Design the arm that carries one driven wheel of a 60 kg indoor robot; one piece must serve left and right. Positions are from the wheel axle.

- Fixed motor axle: 16 mm, plain for 30 mm between shoulder and nut, with a flat on top.
- Pivot: 150 ahead, 10 below. Two bushes, 14 outside and 12 long. Swing 6° down, 4° up.
- Spring: 26 mm coil, 97 N, seated 45 behind and 5 above, round a 12 mm rod. A rubber stop on the rod, 22 across with its top 31.7 below, ends the downward swing.
- Cross bar to the other arm: 50 x 20, top face 25 below, centred 85 ahead; two M8 screws 28 apart lengthwise, two 5 mm pins 18 apart across.
- A plate lies 15 above, open from 35 ahead to 68 behind. Under it, 61 ahead, a rubber stop 3 thick and 22 across ends the upward swing.

Worst load: 585 N on one wheel, 44 mm outside the arm's middle. We need 200 a year.

The arm has to hold the axle square to the pivot, so all bores belong in one solid piece. I mill it from 6061-T6 aluminium plate, 30 thick to fill the axle's plain seat. It is symmetrical about its middle plane, which makes it fit either side.

The arm is 30 deep. At the rear M8 hole the wheel's load bends it with 585 x 71 = 41.5 N m. Over (30 - 8) x 30² / 6 = 3300 mm³ that is 13 MPa. The wheel's offset adds 585 x 44 = 26 N m of twist, about 5 MPa, so strength is ample.

A boss rises to 20 above the axle, through the plate's opening. It gives two M6 set screws 12 mm of metal above the bore, and they bear on the axle's flat. Behind the axle the arm thins to a 15 mm tail, whose underside lies at pivot height, to meet the rubber stop's rear edge at 6° down. Its 18 hole leaves 3 mm round the rod for the swing.

The inside corners are R9, so a stout cutter can run the whole outline. The M8 threads are 18 deep, and the pin holes are reamed with the bar in place.

The model, in CadQuery:

```python
"""Wheel carrier. A trailing arm, the same on both sides. The axle lies along z, and y points up; the spring stands on its tail."""

import cadquery as cq


def pair(pitch, at=(0, 0), across=False):
    return [(at[0], at[1] + s * pitch / 2) if across else (at[0] + s * pitch / 2, at[1]) for s in (-1, 1)]


WHEEL_D = 170
AXLE_D = 16
AXLE_Z = WHEEL_D / 2
PIVOT_Y = -150
PIVOT_Z = 75
CARRIER_T = 30
CARRIER_H = 30
CARRIER_BOSS = 40
CARRIER_TAIL = 62
CARRIER_TOP, CARRIER_BOTTOM = PIVOT_Z + CARRIER_H / 2, PIVOT_Z - CARRIER_H / 2
BEAM_Y = -85
BEAM_SCREW_PITCH = 28
BEAM_PIN, BEAM_PIN_PITCH, BEAM_PIN_SUNK = (5, 16), 18, 10
BUSH_D = 14
BUFFER_D = 22
ROD_Y = 45
ROD_HOLE = 18
AXLE_SCREWS = (-7, 7)
PITCH = {3: 0.5, 4: 0.7, 5: 0.8, 6: 1, 8: 1.25, 10: 1.5}


CARRIER_PIVOT = (PIVOT_Y, PIVOT_Z - AXLE_Z)
AXLE_HOLES = [(z, 0) for z in AXLE_SCREWS]
BEAM_TAPS = pair(BEAM_SCREW_PITCH, (BEAM_Y, 0))
BEAM_PIN_HOLES = pair(BEAM_PIN_PITCH, (BEAM_Y, 0), across=True)
BEAM_TAP, BEAM_DRILL, BEAM_REAM = 18, 22, BEAM_PIN_SUNK + 3


def carrier_body():
    top, middle, bottom, step = CARRIER_TOP - AXLE_Z, PIVOT_Z - AXLE_Z, CARRIER_BOTTOM - AXLE_Z, ROD_Y - BUFFER_D / 2 - 6
    return (
        cq.Workplane("XY")
        .moveTo(PIVOT_Y, bottom)
        .lineTo(step - CARRIER_H / 2, bottom)
        .lineTo(step, middle)
        .lineTo(CARRIER_TAIL, middle)
        .lineTo(CARRIER_TAIL, top)
        .lineTo(CARRIER_BOSS / 2, top)
        .lineTo(CARRIER_BOSS / 2, CARRIER_BOSS / 2)
        .lineTo(-CARRIER_BOSS / 2, CARRIER_BOSS / 2)
        .lineTo(-CARRIER_BOSS / 2, top)
        .lineTo(PIVOT_Y, top)
        .threePointArc((PIVOT_Y - CARRIER_H / 2, middle), (PIVOT_Y, bottom))
        .close()
        .extrude(CARRIER_T / 2, both=True)
        .edges("|Z")
        .filter(lambda e: abs(e.Center().x) < step + 1 and e.Center().y < top + 1)
        .fillet(9)
        .edges("|Z")
        .filter(lambda e: e.Center().x > CARRIER_TAIL - 1 or e.Center().y > CARRIER_BOSS / 2 - 1)
        .fillet(3)
    )


SIDE = cq.Workplane("XY", origin=(0, 0, CARRIER_T / 2))
BOSS_TOP = cq.Workplane("ZX", origin=(0, CARRIER_BOSS / 2, 0))
TAIL_TOP = cq.Workplane("ZX", origin=(0, CARRIER_TOP - AXLE_Z, 0))
UNDERSIDE = cq.Workplane("XZ", origin=(0, CARRIER_BOTTOM - AXLE_Z, 0))

carrier = (
    carrier_body()
    .copyWorkplane(SIDE).pushPoints([(0, 0)]).hole(AXLE_D)
    .copyWorkplane(SIDE).pushPoints([CARRIER_PIVOT]).hole(BUSH_D)
    .copyWorkplane(BOSS_TOP).pushPoints(AXLE_HOLES).hole(6, CARRIER_BOSS / 2)
    .copyWorkplane(TAIL_TOP).pushPoints([(0, ROD_Y)]).hole(ROD_HOLE)
    .copyWorkplane(UNDERSIDE).pushPoints(BEAM_TAPS).hole(8, BEAM_TAP)
    .copyWorkplane(UNDERSIDE).pushPoints(BEAM_TAPS).hole(8 - PITCH[8], BEAM_DRILL)
    .copyWorkplane(UNDERSIDE).pushPoints(BEAM_PIN_HOLES).hole(BEAM_PIN[0], BEAM_REAM)
)

result = carrier
```
